- Separates oil from springs in the reservoir of a knee damper. Oil above, air and springs below.
- Datum: the reservoir's closed upper end. Bore 22 mm.
- Oil ports: holes in the end face, none nearer the centre than 4 mm, and one 3 mm hole in the side wall, from 0.5 to 3.5 mm below the end. They must stay open in any position.
- Two nested coil springs, the outer one 19 mm across, push up with 244 N. In the filling position they bear 10.5 mm below the end.
- From there it moves 6.4 mm down in use, and may rise if oil is lost.
- Seal: an O-ring of 18 × 2 mm.
- For filling, an M3 screw from below must be able to hold it back against the springs.
- 2,000 pieces a year.

What must not happen is that the piston rises and shuts a port. A boss 7 mm across stands 2.5 mm above the crown. It meets the end face between the ports and stops the crown 2.5 mm short, so 2 mm of the side hole stays open.

The boss has a second use. The M3 hole for the holding screw goes 5.5 mm up from the spring seat, deeper than the 5 mm crown. It ends inside the boss with 2 mm of metal left above.

The outer spring sits in a pocket 19.5 mm wide and 5 mm deep, which keeps it centred. That leaves a skirt only 1.2 mm thick, too thin for an O-ring groove, so the groove lies above the pocket. Its floor is 18.7 mm across and squeezes the 2 mm ring by about a sixth.

The piston is turned from 7075, 21.92 mm outside, and hard anodised against wear.

The part in build123d (millimetres):

```python
"""Reservoir piston, drawn in the filling position: Z points up, and the reservoir's closed upper end lies at Z = 48.5.
Its boss meets that end before the piston can shut a port; the thread holds it back for filling."""

import math
from collections import namedtuple
from build123d import *

RESERVOIR_D = 22
GROOVE_WIDTH = 2.7
GROOVE_DEPTH = 1.65
RESERVOIR_PISTON_Z = (33, 43)
RESERVOIR_SEAL_Z = 40.6
RESERVOIR_STOP = (7, 45.5)
SPRING_Z = (11, 38)
OUTER_SPRING = (19, 2.5, 4.5)
PITCH = {2: 0.4, 3: 0.5, 4: 0.7, 5: 0.8, 6: 1, 8: 1.25}


def slope(degrees):
    return math.tan(math.radians(degrees))


def outline(corners, grow=0):
    """A face of lines and arcs through corners (u, v, radius), grown by so much all round."""
    points = [Vector(*c[:2]) for c in corners]
    sense = math.copysign(1, sum(a.cross(b).Z for a, b in zip(points, points[1:] + points[:1])))
    bends = []
    for k, corner in enumerate(corners):
        a, b = (points[k] - points[k - 1]).normalized(), (points[(k + 1) % len(points)] - points[k]).normalized()
        turn = math.atan2(a.cross(b).Z, a.dot(b))
        tip = points[k] + Vector(a.Y + b.Y, -a.X - b.X) * (sense * grow / (1 + a.dot(b)))
        radius = max(corner[2] + grow * sense * math.copysign(1, turn), 0.3) if len(corner) > 2 else 0
        back = radius * abs(math.tan(turn / 2))
        bends.append((tip - a * back, tip + (b - a).normalized() * (radius / math.cos(turn / 2) - radius), tip + b * back) if radius else (tip,))
    edges = []
    for bend, following in zip(bends, bends[1:] + bends[:1]):
        if len(bend) == 3:
            edges.append(Edge.make_three_point_arc(*bend))
        if (following[0] - bend[-1]).length > 1e-6:
            edges.append(Edge.make_line(bend[-1], following[0]))
    return Face(Wire(edges))


def half_section(corners):
    """The section (radius, height) of a piece that is round about Z."""
    return Plane.XZ * outline(corners)


def peg(at, along, d, length, taper=0):
    """A cylinder, or a cone that narrows by the taper, from at along that way."""
    place = Plane(origin=at, z_dir=along)
    return Solid.make_cone(d / 2, d / 2 - length * slope(taper), length, place) if taper else Solid.make_cylinder(d / 2, length, place)


Drilling = namedtuple("Drilling", "at along d depth thread sink", defaults=(0, 0))  # thread: tapped depth; sink: countersink's diameter


def drilled(holes):
    """What those drillings take away."""
    tools = []
    for hole in holes:
        tools.append(peg(hole.at, hole.along, hole.d - (PITCH[hole.d] if hole.thread else 0), hole.depth))
        if hole.thread:
            tools.append(peg(hole.at, hole.along, hole.d, hole.thread))
        if hole.sink:
            tools.append(peg(hole.at, hole.along, hole.sink, (hole.sink - hole.d) / 2 + 0.1, 45))
    return tools


def groove(r, z, depth=GROOVE_DEPTH, width=GROOVE_WIDTH):
    """Corners of an O-ring groove in a wall that is drawn upward."""
    return [(r, z - width / 2), (r - depth, z - width / 2), (r - depth, z + width / 2), (r, z + width / 2)]


HOLD_BACK = Drilling((0, 0, SPRING_Z[1]), (0, 0, 1), 3, 5.5, 4.5)

(low, top), r, pocket, (boss, stop) = RESERVOIR_PISTON_Z, RESERVOIR_D / 2 - 0.04, OUTER_SPRING[0] / 2 + 0.25, RESERVOIR_STOP
with BuildPart() as piston:
    revolve(half_section([(0, SPRING_Z[1]), (pocket, SPRING_Z[1]), (pocket, low), (r - 0.4, low), (r, low + 0.8), *groove(r, RESERVOIR_SEAL_Z, GROOVE_DEPTH - 0.04), (r, top - 0.4), (r - 0.3, top),
                          (boss / 2, top), (boss / 2, stop), (0, stop)]))
    add(drilled([HOLD_BACK]), mode=Mode.SUBTRACT)

result = piston.part
```
